- Carries the thumb's push, up to 30 N, from a button down to a carriage, and slides 6.5 mm.
- Heights are from the shaft's lower end, which stands on the floor of a 5.52 mm hole, 6 mm deep, in the plastic carriage.
- It is fitted from above through running bores of 6.2 and 6.3 mm, which then guide it. A 6 mm bore O-ring sits round it just above the carriage.
- A 3 mm rod rises inside it, up to 63 mm.
- The button rests on the upper end at 84.5 mm. Its two sprung prongs are 4.4 mm across and reach 14 mm down. Their beads measure 5.2 mm, with shoulders that slope at 45°, 12 mm below the end. The button must pull off for service.
- Wiped with ethanol where it shows. 10,000 a year.

The running bores set the outside at 6 mm, and the rod and prongs need a clear hole. Drawn 304 stainless tube, 6 mm by 4.5 mm bore, gives both, so only the ends need turning. It resists ethanol and makes a smooth slide.

The lowest 6 mm is turned down to 5.6 mm and knurled. It bites into the 5.52 mm hole, yet the knurl still passes the running bores on the way in. A small chamfer starts it straight.

Near the top a groove 2 mm long is cut inside, from 70.5 to 72.5 mm, and opened to 5.2 mm. The prongs' beads spring into it and their shoulders hold under its upper edge. A firm pull on the button slides the sloping shoulders inward past that edge, and it comes off. The wall there is 0.4 mm, the thinnest section: 30 N over 7 mm² is about 4 MPa. The groove also lies above the rod's highest point.

The part in build123d (millimetres):

```python
"""Hollow shaft."""

from build123d import *

STEP_MAX = 5
FREE_GAP, BITE = 1.2, 0.3  # button travel until a plate in the carriage is touched, and then until that plate grips the rod
PRESS = FREE_GAP + BITE + STEP_MAX
TOP_Z = 304.5
RING_H = 5.5
BUTTON_Z = TOP_Z + RING_H + PRESS
SHAFT_D, SHAFT_BORE, SHAFT_SEAT, SHAFT_SUNK, STEM_L = 6, 4.5, 5.6, 6, 12
CARRIAGE_Z = 219
HUB_H = 19
SHAFT_Z = CARRIAGE_Z + HUB_H - SHAFT_SUNK
UP = (Align.CENTER, Align.CENTER, Align.MIN)
CUT = Mode.SUBTRACT


def turned(*points):
    """A solid of revolution about Z from (radius, height) corners."""
    with BuildPart() as solid:
        with BuildSketch(Plane.XZ):
            Polygon(*points, align=None)
        revolve(axis=Axis.Z)
    return solid.part


top, r, bore = BUTTON_Z - SHAFT_Z, SHAFT_D / 2, SHAFT_BORE / 2
seat = SHAFT_SEAT / 2  # turned down, so that its knurl passes the running bores
with BuildPart() as shaft:
    add(turned((bore, 0), (seat - 0.2, 0), (seat, 0.2), (seat, SHAFT_SUNK), (r, SHAFT_SUNK + 0.3), (r, top - 0.3), (r - 0.3, top), (bore, top)))
    with Locations((0, 0, top - STEM_L - 2)):  # the button clicks in here
        Cylinder(bore + 0.35, 2, align=UP, mode=CUT)

result = shaft.part
```
